- Carries the two position switches of a pneumatic clamp, and closes the slot in its head through which they enter.
- Datum: the head's lower edge (z 0), mid-plane (y 0) and rear face; depth counts into the head.
- Slot: 15 mm wide, from z 4 to z 97. Above z 36 the rear face steps in by 5 mm.
- Switches: 14 x 6.5 x 8 mm, M3 thread in the back, range 3 mm, centred 23 mm deep. They read a steel flag whose face runs at y -5.
- "Shut" is read at z 92.5; "open" anywhere from z 9 to z 53, set by the fitter.
- The head has an M4 thread at y -15, z 23. A plug housing lies outside, held by the same screw, with a 3 mm peg at y -15, z 13.
- Two 2 mm leads pass out near z 23.
- Weld-shop dust; 100 a year.

The switches must come out with one screw, so flange, slot cover and switch carrier are a single piece. At 100 a year a mould would not pay, and the shape has cuts from several sides. Sintered PA12 makes it without tools, and does not disturb inductive switches.

The cover strip is 14.4 mm wide in the 15 mm slot, 0.3 mm clear each side, which allows for printing tolerance. A 4.2 mm blade stands on it, with its inner face at y 3. A 6.5 mm switch then ends at y -3.5, 1.5 mm from the flag and half its range.

"Shut" has a round hole, because that position never changes. "Open" has a slot with 44 mm of travel. Both are recessed 2 mm, so the low screw heads stay clear of the slot's wall.

The flange is 5 mm thick, with a clearance hole for the M4 screw, a socket for the peg and a 6.5 mm way for both leads.

CAD program (OpenSCAD, mm):

```openscad
// Cartridge rail. Flange, the strip that closes the head's slot, and the blade that carries the switches.
//
// The origin lies on the axis of the clamp's shaft: the head's lower edge is at z -131, its rear face at x -91, and depth runs along +x.

$fn = 96;

CLEAR_3 = 3.4;
CLEAR_4 = 4.5;
HEAD_STEP = -33;
HEAD_BOTTOM = -131;
BACK_X = -86;
BACK_LUG_X = -91;
RECESS_BOTTOM = -95;
SLIT = 7.5;
ROOM_FLOOR = -127;
SLIT_TOP = HEAD_STEP - 1;
FLANGE_T = 5;
FLANGE_W = 44;
FLANGE_TOP = -99;
PLUG_Z = -113;
CARTRIDGE_SCREW = [-15, -108];
BLADE_Y = 3;
BLADE_X = -60;
STRIP_T = 3;
SWITCH_X = -68;
CLOSED_Z = -38.5;
OPENED_Z = -122;
SWITCH_SLIDE = 44;
WIRE_WAY_Z = -108;

half = SLIT - 0.3;
low = ROOM_FLOOR + 0.3;
high = SLIT_TOP - 0.3;
eps = 0.01;

module window(x0, x1, y0, y1, radius) {
    offset(r = radius) offset(delta = -radius)
        translate([x0, y0]) square([x1 - x0, y1 - y0]);
}

// A box between two values on each axis.
module block(x, y, z) {
    translate([x[0], y[0], z[0]])
        cube([x[1] - x[0], y[1] - y[0], z[1] - z[0]]);
}

// A hole along +x from the flange's rear face, at a point in y and z.
module bore(point, d, depth) {
    translate([BACK_LUG_X - FLANGE_T - eps, point[0], point[1]])
        rotate([0, 90, 0])
            cylinder(d = d, h = depth + eps);
}

module switch_openings(width, depth) {
    translate([0, half + eps, 0])
        rotate([90, 0, 0])
            linear_extrude(depth + eps) {
                hull()
                    for (z = [OPENED_Z, OPENED_Z + SWITCH_SLIDE])
                        translate([SWITCH_X, z]) circle(d = width);
                translate([SWITCH_X, CLOSED_Z]) circle(d = width);
            }
}

difference() {
    union() {
        translate([BACK_LUG_X - FLANGE_T, 0, 0])
            rotate([90, 0, 90])
                linear_extrude(FLANGE_T)
                    window(-FLANGE_W / 2, FLANGE_W / 2, HEAD_BOTTOM, FLANGE_TOP, 2);
        block([BACK_LUG_X, BACK_X + STRIP_T], [-half, half], [low, RECESS_BOTTOM]);
        block([BACK_X, BACK_X + STRIP_T], [-half, half], [low, high]);
        block([BACK_X, BLADE_X], [BLADE_Y, half], [low, high]);
    }
    switch_openings(CLEAR_3, half);
    switch_openings(6.4, 2);
    bore([-0.5, WIRE_WAY_Z], 6.5, FLANGE_T + BACK_X + STRIP_T - BACK_LUG_X + eps);
    bore(CARTRIDGE_SCREW, CLEAR_4, FLANGE_T + eps);
    bore([CARTRIDGE_SCREW[0], 2 * PLUG_Z - CARTRIDGE_SCREW[1]], 3.4, 3);
}
```
